An upper floor is needed inside a benchtop liquid handler. A plate stage hangs from it; a camera slide and the electronics stand on it, about 12 kg in all (estimate). Places are x/y in mm, from the cabinet's centre and the front bulkhead's face.

- Supports: 20 mm pillars with M5 threads at ±278/80 and ±278/425; a side plate with M5 threads at 193/75 and 193/105.
- Below: a stiffening beam along the front, M5 threads at -150/65 and 105/65; the stage's bed, whose M4 screws reach 8 mm up at -147 and 93/142 and 162; a lead clip, M3, -30/402.
- Above: camera post, M5 threads at -69/77 and -45/77; standoffs with 7 mm M4 studs at ±284/110, ±284/385, -20/140 and -10/420; a sensor, M3, -3/68.
- The camera slide's bed passes in front, with its back at y 58.
- Leads rise between x -75 and 190, y 300 to 380.
- Room: x ±323, y up to 468.
- Dry, 15 to 30 °C. 40 a year.

One flat plate joins everything that hangs and stands here, so the stage and the camera share a reference. It is routed from 8 mm 6061-T6 and anodised, with its screw seats masked: the coat insulates, and the plate has no earth lead but is bonded through its screws.

The thickness comes from the threads. The stage's M4 screws are driven from below and find 8 mm of thread, two diameters, so no nuts are needed on top. The M5 joints have 5.5 mm clearance holes, which let the pillars and the side plate settle before they are tightened.

The plate measures 584 x 380 mm. Its front edge lies at y 60, 2 mm behind the camera slide's bed, which reaches down past it.

A window of 440 x 140 mm lets the leads rise anywhere along its width. It also removes 440 x 140 x 8 mm of aluminium, or 1.3 kg, and leaves a plate of 3.5 kg. It starts at y 250, so the stage's bed hangs from an unbroken strip 190 mm deep. The window's corners have a radius of 20 mm.

CAD program (CadQuery, mm):

```python
"""Deck."""

import cadquery as cq

METRIC = {2: (0.4, 2.4, 4.5), 2.5: (0.45, 2.9, 5), 3: (0.5, 3.4, 6), 4: (0.7, 4.5, 8), 5: (0.8, 5.5, 10), 6: (1, 6.6, 11)}  # pitch, clearance, counterbore


def grid(xs, ys):
    return [(x, y) for x in xs for y in ys]


UPRIGHT_T = 10
BEAM_X = -57
BED = {"X": 300, "Y": 156, "Focus": 88}
DECK_CLIP = (-30, 402)
BED_HOLES = {kind: grid((30, length - 30) if kind == "X" else (length / 2 - 21, length / 2 + 21), (-10, 10)) for kind, length in BED.items()}
SOURCE = (-167, -13, 224)
TARGET = (-111, -31, 251)
X_AXIS_Y = 152
X_POSE = {SOURCE: 37, TARGET: 66}
PLATE_T = 8
BEAM_FRONT = 60
BEAM_T = 10
BEAM_SCREWS = (-150, 105)
DECK_PILLARS = grid((-278, 278), (80, 425))
TRAY_POSTS = grid((-284, 284), (110, 385)) + [(-20, 140), (-10, 420)]
DECK_WINDOW = (220, 70, 20)
DECK_WINDOW_Y = 320
CAMERA_POST_SCREWS, HOME_SCREW = grid((BEAM_X - 12, BEAM_X + 12), (77,)), (-3, 68)
SIDE_X = 188
SIDE_HEAD = (75, 105)


def shifted(points, x, y):
    return [(x + u, y + v) for u, v in points]


def block(x0, x1, y0, y1, z0, z1, radius):
    return (
        cq.Workplane("XY", origin=((x0 + x1) / 2, (y0 + y1) / 2, z0))
        .rect(x1 - x0, y1 - y0)
        .extrude(z1 - z0)
        .edges("|Z")
        .fillet(radius)
    )


def rods(d, places, length=15):
    return cq.Workplane("XY").pushPoints(places).circle(d / 2).extrude(length)


def x_bed_screws(nest):
    return shifted(BED_HOLES["X"], nest[0] - X_POSE[nest], X_AXIS_Y)


def side_screws(ys):
    return grid((SIDE_X + UPRIGHT_T / 2,), ys)


BEAM_HOLES = grid(BEAM_SCREWS, (BEAM_FRONT + BEAM_T / 2,))

w, d, r = DECK_WINDOW
result = (
    block(-292, 292, BEAM_FRONT, 440, 0, PLATE_T, 6)
    .cut(block(-w, w, DECK_WINDOW_Y - d, DECK_WINDOW_Y + d, 0, PLATE_T, r))
    .cut(rods(METRIC[5][1], DECK_PILLARS + BEAM_HOLES + CAMERA_POST_SCREWS + side_screws(SIDE_HEAD)))
    .cut(rods(4, x_bed_screws(TARGET) + TRAY_POSTS))
    .cut(rods(3, [HOME_SCREW, DECK_CLIP]))
)
```
